This cover closes a small camera quadcopter and completes its four arms. In mm: x to the tail and y to the right from the centre between the motors, z up from the ground.

- Lower shell: joint at z 69; body 130 × 54; arms at 50.5° to x, ending at the motor axes (±89, ±88). Its tongue stands 0.9 high, 0.8 inside the outline.
- Screws 2.2 × 6.5 from below clamp at z 66.7: four at (±31.3, ±26.7), four on the arms, 24 inward of the motor axes.
- Motor cups, bore 24.4 up to z 74, have a 13.7 wide gap toward the arm above z 69, to be closed.
- Propellers sweep radius 76 above z 85.
- GPS antenna: centre, top at z 87.7, needs the sky.
- Lamp window 24 × 5 at x 48.3, flange top z 88.6.
- Hard landing: 20 N down on the roof.
- 30,000 a year.

The cover must pass radio signals and take knocks, so it is moulded in ABS with 1.4 mm walls. Everything opens along z, which needs no slides.

- In the middle, the inside of the roof lies at z 89.2, 1.5 mm above the antenna.
- Arched arm tops rise toward the body and blend into it with a 3.5 mm radius, which thickens their roots.
- A step around the rim leaves 0.15 mm beside the lower shell's tongue.
- Eight tapered bosses, 4.4 mm across at the foot, come down to z 66.7, so that each screw reaches 5.3 mm into plastic. Four of them alone would take the landing at 5 N each.
- A curved tongue 13.4 mm wide fills the gap in each motor cup with 0.15 mm a side. The arm's hollow and the rim's step end at the tongue; cut through it, they would leave a hole about 11 mm wide and 2.7 mm high above the joint. So it is solid from z 69 to 74, and nothing of it stands below the joint, where it would hold the cover off the lower shell. The motor's leads pass under it through a notch in the lower shell, 6.4 mm wide and 2.6 mm high, and must lie down in that notch before the cover goes on.
- The window's opening is 24.3 × 5.3 mm, with a pad inside for its flange.

Lines 0.5 mm wide and 0.3 mm deep divide the roof.

CAD program (build123d, mm):

```python
"""Upper shell."""

import math
from functools import cache
from itertools import accumulate
from build123d import *

UP = (Align.CENTER, Align.CENTER, Align.MIN)
MOTOR_X, MOTOR_Y, ARM_ANGLE = 89, 88, 50.5
CORNERS = [(-1, -1), (-1, 1), (1, 1), (1, -1)]
SEAM, ROOF = 69, 90.6
WALL = 1.4
BELLY = 47
PLAN = [(-62, 0), (-60.5, 9), (-56, 17.5), (-48, 23), (-36, 26), (-22, 27), (0, 26.3), (20, 25.3), (36, 24.8), (46, 23.7),
        (51.5, 21.5), (56.5, 16.8), (62.5, 10.5), (66.7, 4.5), (68, 0)]
FORE, AFT = PLAN[5], PLAN[10]
CANOPY = [(66, -62.2, 68.1, 27.1, 21.6), (SEAM, -62, 68, 27, 21.5), (72.5, -60.8, 67.9, 26.7, 21.3), (76, -58, 67.7, 26.2, 21),
          (80, -53.5, 67.5, 25, 20.3), (84, -47.8, 67.1, 22.9, 19), (87, -41.5, 66.6, 19.7, 17), (89, -34.5, 65.9, 15.2, 14),
          (90.2, -27, 65, 10, 10.3), (ROOF, -22, 64.2, 6, 7.5)]
HULL = [(72, -62.3, 68.1, 27.7, 21.8), (SEAM, -62, 68, 27, 21.5), (65, -61, 67.9, 25.9, 21.1), (60, -58.7, 67.8, 24.3, 20.7),
        (54.5, -55, 67.6, 22.4, 20.2), (50.5, -51.5, 67.2, 20.8, 19.5), (48.3, -48.8, 66.6, 19, 18.4),
        (47.3, -46.6, 65.8, 17.3, 17.1), (BELLY, -45, 65, 16, 15.9)]
ARM = [(16, 84.3, 59.8), (20, 82.6, 60), (25, 80.4, 60.2), (30, 78.9, 60.4), (37, 77.6, 60.7), (46, 76.4, 61.2),
       (60, 74.8, 62), (74, 73.4, 62.8), (MOTOR_Y, 72.2, 63.6)]
ARM_TIP_HALF, ARM_TAPER, ROOT_BLEND = 5.1, 0.108, 3.5
ARCH = [(1, 0), (0.99, 0.3), (0.9, 0.6), (0.7, 0.83), (0.38, 0.965), (0, 1)]
LIP_HIGH, LIP_INSET, LIP_PLAY = 0.9, 0.8, 0.15  # stepped lip along the seam
GROOVE, GROOVE_DEEP = 0.5, 0.3
PANEL_LONG, PANEL_WIDE, PANEL_X, SEAM_LINE_Y = 53, 14.6, -0.5, 14.2
WINDOW_X, WINDOW_LONG, WINDOW_WIDE, WINDOW_SEAT = 48.3, 24, 5, 88.6
CUP_R = 13.7
CUP_BORE_R = 12.2
CUP_TOP = 74
TONGUE_HALF = 6.7
TIP_SCREW, ROOT_SCREW, SCREW_SEAT = -24, (31.3, 26.7), 65.5  # the screws' heads bear at SCREW_SEAT
PILOT = 1.7
BOSS = 4.4
DRAFT = 1


def pod(corner, z=0):
    """The frame of one motor: on its axis, with x outward along the arm."""
    sx, sy = corner
    return Location((sx * MOTOR_X, sy * MOTOR_Y, z), (0, 0, sy * (90 - sx * (90 - ARM_ANGLE))))


def in_arm(corner, along, across=0, z=0):
    return tuple((pod(corner) * Pos(along, across, z)).position)


def four(x, y):
    return [(sx * x, sy * y) for sx, sy in CORNERS]


TIP_SCREWS, ROOT_SCREWS = [in_arm(corner, TIP_SCREW)[:2] for corner in CORNERS], four(*ROOT_SCREW)
SHELL_SCREWS = TIP_SCREWS + ROOT_SCREWS


def cone(at, z, d, to, draft=DRAFT):
    """A drafted post or core pin: d across at z, and growing from there to the height 'to' (shrinking, if the draft is negative)."""
    high, plane = abs(to - z), Plane((at[0], at[1], z), z_dir=(0, 0, to - z))
    if not draft:
        return Solid.make_cylinder(d / 2, high, plane)
    return Solid.make_cone(d / 2, d / 2 + high * math.tan(math.radians(draft)), high, plane)


def level(z, nose, tail, fore, aft, inset=0):
    """The fuselage's outline at one height."""
    nose, tail, fore, aft = nose + 1.15 * inset, tail - 1.15 * inset, fore - inset, aft - inset
    ring = PLAN + [(x, -y) for x, y in PLAN[-2:0:-1]]
    points = []
    for x, y in ring:
        mix = min(max((x - FORE[0]) / (AFT[0] - FORE[0]), 0), 1)
        along = (x - PLAN[0][0]) / (PLAN[-1][0] - PLAN[0][0])
        points.append(Vector(nose + along * (tail - nose), y * ((1 - mix) * fore / FORE[1] + mix * aft / AFT[1]), z))
    run = [0, *accumulate(math.dist(a, b) for a, b in zip(ring, ring[1:] + ring[:1]))]
    return Face(Wire([Edge.make_spline(points, periodic=True, parameters=run)]))


@cache
def fuselage(up, inset=0):
    """The canopy (up = 1) or the hull (up = -1), running a little past the seam."""
    rows = CANOPY if up > 0 else HULL
    squeeze = 1 - inset / abs(rows[-1][0] - SEAM)
    with BuildPart() as body:
        loft([level(SEAM + (z - SEAM) * squeeze, *sizes, inset) for z, *sizes in rows])
    return body.part


def arm_span(y, inset):
    """An arm's middle and half width, both along x."""
    slant = math.radians(ARM_ANGLE)
    return MOTOR_X - (MOTOR_Y - y) / math.tan(slant), (ARM_TIP_HALF + (MOTOR_Y - y) * ARM_TAPER - inset) / math.sin(slant)


def arm_section(corner, up, y, high, inset):
    (x, half), lean = arm_span(y, inset), 0.07
    side = [(half + 2 * lean, -2)] + [((half - lean * high * v) * u, high * v) for u, v in ARCH]
    points = [Vector(corner[0] * (x + u), corner[1] * y, SEAM + up * v) for u, v in side + [(-u, v) for u, v in side[-2::-1]]]
    return Face(Wire([Edge.make_spline(points, parameters=list(range(len(points)))), Edge.make_line(points[-1], points[0])]))


@cache
def arms(up, inset=0):
    with BuildPart() as body:
        for corner in CORNERS:
            loft([arm_section(corner, up, y, abs((top if up > 0 else bottom) - SEAM) - inset, inset) for y, top, bottom in ARM])
    return body.part


@cache
def skin(up, inset=0):
    with BuildPart() as body:
        add(fuselage(up, inset))
        add(arms(up, inset))
        if not inset:  # the arms are blended on the outside only, which thickens their roots
            split(bisect_by=Plane((0, 0, SEAM - up * 1.2), z_dir=(0, 0, up)))
            middles = [Vector(sx * arm_span(FORE[1], 0)[0], sy * FORE[1], SEAM + up * 11) for sx, sy in CORNERS]
            fillet([edges().sort_by(lambda edge: (edge @ 0.5 - middle).length)[0] for middle in middles], ROOT_BLEND)
    return body.part


def seam_outline(inset):
    """Fuselage and arms at the seam, drawn in by inset."""
    with BuildSketch() as outline:
        add(level(0, *CANOPY[1][1:], inset))
        for sx, sy in CORNERS:
            (x0, half0), (x1, half1) = arm_span(ARM[0][0], inset), arm_span(MOTOR_Y, inset)
            points = [(x0 - half0, ARM[0][0]), (x0 + half0, ARM[0][0]), (x1 + half1, MOTOR_Y), (x1 - half1, MOTOR_Y)]
            Polygon(*[(sx * x, sy * y) for x, y in points][::sx * sy], align=None)
        fillet([v for v in vertices() if ARM[0][0] < abs(v.Y) < MOTOR_Y / 2], ROOT_BLEND + inset)
    return outline.sketch.moved(Pos(Z=SEAM))


def roof_lines():
    """The engraved lines of the roof: its panel, the spine, two long seams and the notch beside each."""
    with BuildPart() as lines:
        with BuildSketch(Plane.XY.offset(SEAM + 4)):
            with Locations((PANEL_X, 0)):
                SlotOverall(PANEL_LONG + GROOVE, PANEL_WIDE + GROOVE)
            with Locations((-3, 0)):
                Rectangle(86, GROOVE)
            with Locations((PANEL_X, 0)):
                SlotOverall(PANEL_LONG - GROOVE, PANEL_WIDE - GROOVE, mode=Mode.SUBTRACT)
            for side in (-1, 1):
                with Locations((-0.5, side * SEAM_LINE_Y)):
                    Rectangle(105, GROOVE)
                for grow, mode in ((GROOVE, Mode.ADD), (0, Mode.SUBTRACT)):
                    foot, top = SEAM_LINE_Y - GROOVE / 2 + grow / 2, SEAM_LINE_Y - 2.4 - grow
                    points = [(-13 - grow, foot), (-11.5 - grow, top), (10.5 + grow, top), (12 + grow, foot)]
                    Polygon(*[(x, side * y) for x, y in points][::side], align=None, mode=mode)
        extrude(amount=ROOF - SEAM)
        add(fuselage(1, GROOVE_DEEP), mode=Mode.SUBTRACT)
    return lines.part


def motor_rooms():
    return [cone(at, SEAM - 1, 2 * CUP_BORE_R + 0.1, CUP_TOP + 1, -0.5) for at in four(MOTOR_X, MOTOR_Y)]


def window_opening():
    with BuildPart() as opening:
        with BuildSketch(Plane.XY.offset(WINDOW_SEAT - 2)):
            with Locations((WINDOW_X, 0)):
                SlotOverall(WINDOW_LONG + 0.3, WINDOW_WIDE + 0.3)
        extrude(amount=6)
    return opening.part


@cache
def make_upper_shell():
    with BuildPart() as tongue:  # closes the gap in a motor cup
        add(cone((0, 0), SEAM - 1, 2 * CUP_R, CUP_TOP, -2))
        with Locations((-CUP_R, 0, SEAM)):
            Box(8, 2 * TONGUE_HALF, 20, mode=Mode.INTERSECT)
    with BuildPart() as hollow:  # with the rim's step; both end at the motor cups, with draft, so that the tongues stay solid
        add(skin(1, WALL))
        extrude(seam_outline(LIP_INSET - LIP_PLAY), LIP_HIGH + LIP_PLAY)
        add([cone(at, SEAM - 3, 2 * CUP_R, CUP_TOP) for at in four(MOTOR_X, MOTOR_Y)], mode=Mode.SUBTRACT)
    with BuildPart() as inside:
        add([cone(at, SCREW_SEAT + 1.2, BOSS, ROOF - 10, 0.75) for at in SHELL_SCREWS])
        with Locations((WINDOW_X - 2, 0, WINDOW_SEAT)):
            Box(WINDOW_LONG - 6, WINDOW_WIDE + 3.6, 1, align=UP)
        with Locations((0, 0, SEAM + 1.5)):
            above = Box(300, 300, 30, align=UP, mode=Mode.PRIVATE)
        add(above.cut(skin(1, WALL / 2)), mode=Mode.SUBTRACT)
    with BuildPart() as shell:
        add(skin(1))
        with Locations(*map(pod, CORNERS)):
            add(tongue.part)
        split(bisect_by=Plane.XY.offset(SEAM), keep=Keep.TOP)
        add(hollow.part, mode=Mode.SUBTRACT)
        add(motor_rooms(), mode=Mode.SUBTRACT)
        add(roof_lines(), mode=Mode.SUBTRACT)
        add(inside.part)
        for screws, deep in ((TIP_SCREWS, 7.1), (ROOT_SCREWS, 12)):
            add([cone(at, SCREW_SEAT + deep, PILOT - 0.05, SCREW_SEAT, 0.5) for at in screws], mode=Mode.SUBTRACT)
        add(window_opening(), mode=Mode.SUBTRACT)
    return shell.part


result = make_upper_shell()
```
